Inside a door-mounted cooler, a level steel shelf parts the cabinet's clean air from the hall's dusty air, and this seal, on the shelf's underside, closes the gaps round it once the hood is on. The hood's inner faces lie 163.5 mm either side of the middle and 106.5 in front of the case's back, with 45 degree bevels between them that would meet the front plane's line 119.4 from the middle; at the rear the shelf joins an upright wall whose face is 38.5 from the back. A bundle of ten wires, up to 9 mm thick, passes through at 143 to the left and 57 from the back, in a grommet whose rubber lip, 18 across, stands 3 mm out of the shelf's underside. The hood is taken off for cleaning.

The hood slides on from the front and cannot be glued, so the seal must press against it by itself. I make it larger than the space: 1 mm at the sides, front and rear wall, and about 0.8 mm at the bevels. That gives an outline 329 wide and 70 deep with two cut corners.

Closed-cell foam lets no air through, and gives way as the hood goes on. At 10 mm thick, its edge is stiff enough to be squeezed instead of folding over. The sheet is self-adhesive and sticks to the shelf, so it stays there when the hood is off.

The wires pass a round 9 mm hole, which fits the thickest bundle; a thinner one would leave a small leak. The grommet's lip is wider than this hole, so the foam has to bulge over it by up to 3 mm, and the sheet must be pressed down firmly all round the lip for the glue to hold. A laser cuts the outline and hole in one go, and a shape this simple needs no tool of its own.

CAD program (CadQuery, mm):

```python
"""Upper seal. Seen from the front, x runs to the right; y runs forward from the case's back, and z down from the shelf's underside: the adhesive is on z = 0."""

import cadquery as cq

SHEET = 1.5
COOLER_W = 330
COOLER_D = 108
COOLER_BEVEL = 45
DUCT_Z = 38.5
SEAL_T, SEAL_BITE, LOOM_HOLE = 10, 1, 9  # between the cabinet's air and the room's
LOOM_WAY = (-143, 57)

CASE_W = COOLER_W - 2 * SHEET

x, top, low = CASE_W / 2 + SEAL_BITE, COOLER_D - SHEET + SEAL_BITE, DUCT_Z - SEAL_BITE
right = [(x, low), (x, top - COOLER_BEVEL), (x - COOLER_BEVEL, top)]

result = (
    cq.Workplane("XY")
    .polyline(right + [(-u, v) for u, v in reversed(right)])
    .close()
    .moveTo(*LOOM_WAY)
    .circle(LOOM_HOLE / 2)
    .extrude(SEAL_T)
)
```
